A servo motor turns a robot's waist through a spur gear pair; this is the small gear on the motor's shaft. Distances are from the motor's flange face.

- Motor shaft: Ø19, 28 long, shoulder at 7, 6 mm parallel key, M6 thread in its end for a screw and a Ø24 washer.
- Mating gear: 86 teeth, module 1.5, 20° pressure angle, centre 84 mm away, teeth from 24 to 36.
- The gear goes in on the motor's shaft, through a Ø46 hole.
- Torque: 6.4 N·m rated, 19 N·m peak, in both directions, at up to 4,660 rpm.
- Runs in grease, for two shifts a day.
- Number needed: 1,500 a year.

The centre distance settles the tooth count: 2 × 84 ÷ 1.5 − 86 = 26. The tips are then Ø42 and pass the Ø46 hole.

At peak torque the teeth carry 19 ÷ 0.0195 = 974 N. Over the mating gear's 12 mm that bends them at about 974 ÷ (12 × 1.5 × 0.35) = 155 MPa, and the load reverses all day. So I turn and hob the gear in 16MnCr5 and case-harden it, for hard flanks on a tough core.

The teeth are 15 mm wide, from 23 to 38, and overlap their mate at both ends, so small errors in height don't matter. A Ø32 hub fills the distance to the shaft's shoulder. The bore, ground after hardening, grips the shaft over 21 mm and has a broached keyway. Beyond the shaft's end it widens to Ø26, which sinks washer and screw inside the teeth.

The part in CadQuery (millimetres):

```python
"""J1 pinion."""

import math
import cadquery as cq

LARGE_SHAFT, LARGE_REACH, LARGE_KEY = 19, 28, 6
SHAFT_SHOULDER = 7
J1_MODULE, J1_PINION = 1.5, 26
BACKLASH = 0.04


def polar(r, degrees):
    return r * math.cos(math.radians(degrees)), r * math.sin(math.radians(degrees))


def half_tooth(module, teeth, r, play=BACKLASH):
    """Half the angle that a 20 degree involute tooth takes up at radius r."""
    pitch = module * teeth / 2
    involute = lambda a: math.tan(a) - a
    return math.degrees((math.pi * module / 2 - play) / (2 * pitch) + involute(math.radians(20)) - involute(math.acos(min(pitch * math.cos(math.radians(20)) / r, 1))))


def tip_r(module, teeth):
    return module * (teeth + 2) / 2


def spur_gaps(module, teeth, z0, z1):
    """What the hob takes away; a tooth stands on +x."""
    root, top = module * (teeth - 2.5) / 2, tip_r(module, teeth) + module / 4
    start = module * teeth / 2 * math.cos(math.radians(20))
    angle = lambda r: half_tooth(module, teeth, r) - 180 / teeth
    flank = [polar(r, angle(r)) for r in (start, (2 * start + top) / 3, top)]
    foot, mirrored = polar(root, angle(start)), lambda p: (p[0], -p[1])
    gap = (
        cq.Workplane("XY")
        .moveTo(*foot)
        .lineTo(*flank[0])
        .threePointArc(flank[1], flank[2])
        .lineTo(*mirrored(flank[2]))
        .threePointArc(mirrored(flank[1]), mirrored(flank[0]))
        .lineTo(*mirrored(foot))
        .close()
        .extrude(z1 - z0)
    )
    return (
        cq.Workplane("XY", origin=(0, 0, z0))
        .polarArray(0, 180 / teeth, 360, teeth)
        .eachpoint(gap.val(), useLocalCoordinates=True)
    )


def keyway(bore, key, z0, z1):
    """DIN 6885 keyway in a hub, toward +x."""
    return cq.Workplane("XY", origin=(0, 0, z0)).box(keyway_top(bore, key), key, z1 - z0, centered=(False, True, False))


def keyway_top(bore, key):
    return bore / 2 + {3: 1.4, 5: 2.3, 6: 2.8}[key]


J1_PINION_TEETH = (23, 38)
J1_PINION_PROFILE = [(LARGE_SHAFT / 2 + 0.4, SHAFT_SHOULDER), (16, SHAFT_SHOULDER), (16, J1_PINION_TEETH[0]), *((tip_r(J1_MODULE, J1_PINION), z) for z in J1_PINION_TEETH),
                     (13, J1_PINION_TEETH[1]), (13, LARGE_REACH + 0.5), (LARGE_SHAFT / 2, LARGE_REACH + 0.5), (LARGE_SHAFT / 2, SHAFT_SHOULDER + 0.4)]

result = (
    cq.Workplane("XZ")
    .polyline(J1_PINION_PROFILE)
    .close()
    .revolve(360, (0, 0, 0), (0, 1, 0))
    .cut(keyway(LARGE_SHAFT, LARGE_KEY, 0, 30))
    .cut(spur_gaps(J1_MODULE, J1_PINION, *J1_PINION_TEETH))
)
```
